At each end of a kitchen machine's welded stand, a member joins the front and rear legs at the top and supports the edge of a sheet-metal table top. The legs are 50 mm square, their facing sides are 820 mm apart, and the table sheet lies level with their tops; a folded skirt hides the first 66 mm below the sheet. Allow for a person leaning on the middle with 1,000 N, for fat and daily wiping, and for 300 pieces a year.

The part is a short beam that also keeps two legs square, so I use the legs' own section: 50 x 50 x 2 mm tube in 304, sawn square to 820 mm. Equal widths leave the faces flush, and the table sheet lies flat across leg and rail.

With 1,000 N at the middle and the ends taken as free, the moment is 1,000 x 820 / 4 = 205 N m. Over a section modulus of about 5,900 mm³ that is 35 MPa, and the sag is about 0.4 mm. The 2 mm wall is therefore set by easy welding to the legs more than by strength. At 50 mm deep it stays behind the skirt. It has no holes: the legs close both ends once it is welded, so fat can't get in.

The model, in build123d:

```python
"""End rail."""

from build123d import *

TABLE_Y = (-184, 742)
LEG = 50
LEG_WALL = 2
LEG_INSET = 3
LEG_Y = (TABLE_Y[0] + LEG_INSET + LEG / 2, TABLE_Y[1] - LEG_INSET - LEG / 2)
END_SPAN = LEG_Y[1] - LEG_Y[0] - LEG
CUT = Mode.SUBTRACT


def around(middle, width):
    return middle - width / 2, middle + width / 2


def outline(points):
    """A polygon; a point's third number rounds that corner."""
    with BuildSketch() as sketch:
        Polygon(*[p[:2] for p in points], align=None)
        for x, y, radius in (p for p in points if len(p) > 2 and p[2]):
            fillet(sketch.vertices().sort_by_distance((x, y, 0))[0], radius)
    return sketch.sketch


def oblong(x, y, radius=0):
    return [(x[0], y[0], radius), (x[1], y[0], radius), (x[1], y[1], radius), (x[0], y[1], radius)]


def pad(plane, points, amount, mode=Mode.ADD):
    extrude(plane * outline(points), amount, dir=plane.z_dir, mode=mode)


def box_tube(w, h, wall, length):
    """Hollow section along z, from 0."""
    pad(Plane.XY, oblong(around(0, w), around(0, h), 1.5 * wall), length)
    pad(Plane.XY, oblong(around(0, w - 2 * wall), around(0, h - 2 * wall), 0.5 * wall), length, CUT)


with BuildPart() as rail:
    box_tube(LEG, LEG, LEG_WALL, END_SPAN)

result = rail.part
```
